- Keeps a rod seal in its seat at the oil end of a damper's gland.
- Datum: the gland's oil face; depths into the gland, mm.
- Gland: aluminium, 22.92 outside. It will be bored to suit the keeper. An O-ring groove with a 20.6 floor runs round its outside from a depth of 2.
- Seal: polyurethane cup, 8 x 14 x 4, lips toward the oil, in a 14 bore behind the keeper. Oil must reach its lips freely.
- Rod: 7.96, sliding; the keeper must not touch it.
- The piston comes to 2 from the gland's face, so nothing may stand out.
- Load: seal drag, up to 30 N toward the oil. Pressure is equal on both sides.
- Must not come loose in oil at 90 °C. 4,000 a year.

With only 30 N to hold, a pressed washer is enough; it needs no thread or snap-ring groove in the gland.

It is 17.06 mm outside for a 17 mm bore, and 1.5 thick, so it sits flush with the gland's face and ends 0.5 before the groove. That leaves 3 mm of gland wall round it. It reaches 1.5 beyond the 14 mm seal all round.

The hole is 8.3 mm: 0.17 clear of the rod on each side, which keeps the washer off the rod and lets oil through to the lips. One edge tapers to 16.6 over 0.3 mm so that the washer starts straight in the press.

Stainless 303 cuts cleanly, and the part is turned, drilled and parted off from bar in one go.

The part in CadQuery (millimetres):

```python
"""Seal keeper."""

import cadquery as cq

TIGHT = 0.03  # press fits
KEEPER_D = 17
KEEPER_T = 1.5
ROD_WAY_D = 8.3
KEEPER_OUTSIDE = [(KEEPER_D / 2 - 0.2, KEEPER_T), (KEEPER_D / 2 + TIGHT, KEEPER_T - 0.3), (KEEPER_D / 2 + TIGHT, 0)]

keeper = (
    cq.Workplane("XZ")
    .polyline([*KEEPER_OUTSIDE, (ROD_WAY_D / 2, 0), (ROD_WAY_D / 2, KEEPER_T)])
    .close()
    .revolve(360, (0, 0, 0), (0, 1, 0))
)

result = keeper
```
